Lets a mini excavator lift pipes and kerbstones from its arm. 500 a year.

- It stands on the arm's rear wall, a flat steel plate 64 mm wide and 6 mm thick, on the centre line.
- A hook or shackle up to 20 mm thick must pass through it and swing freely, clear of the wall.
- Load: 1,500 N. The arm turns under the hanging load, so the pull can come square to the wall or along it. If a load drags while the machine swings, the pull can come fully sideways.
- It is also knocked against trench walls, and stays outdoors.

Sideways pull is the hard case, because a plate is weak that way. At the hole's outer edge, 81 mm off the wall, 1,500 N makes 122 Nm at the root. A root 85 mm long and 10 mm thick then sees 121,500 / 1,417 = 86 MPa, low for S355. Pull along the arm gives about 10 MPa.

So one laser-cut plate will do, without ribs. S355 welds readily to the arm's wall. The long root also gives the weld its length.

The hole is 26 mm, so a 20 mm hook turns in it. It has 13 mm of plate round it, and its edge stands 55 mm off the wall, which leaves room for the hook's point. From the root the sides run straight to the round head, so there is no corner to catch on.

CAD program (CadQuery, mm):

```python
"""Lifting eye."""

from math import acos, atan2, cos, hypot, sin
import cadquery as cq

LUG_T = 10

EYE_X, EYE_Y = 68, 5
EYE_R = 26
TOP = (0, 35)
BOTTOM = (0, -50)


def tangent(corner, side):
    """The point where the line from a corner touches the eye; side is 1 or -1."""
    dx, dy = corner[0] - EYE_X, corner[1] - EYE_Y
    angle = atan2(dy, dx) + side * acos(EYE_R / hypot(dx, dy))
    return EYE_X + EYE_R * cos(angle), EYE_Y + EYE_R * sin(angle)


result = (
    cq.Workplane("XY")
    .moveTo(*TOP)
    .lineTo(*BOTTOM)
    .lineTo(*tangent(BOTTOM, 1))
    .threePointArc((EYE_X + EYE_R, EYE_Y), tangent(TOP, -1))
    .close()
    .moveTo(EYE_X, EYE_Y)
    .circle(26 / 2)
    .extrude(LUG_T / 2, both=True)
)
```
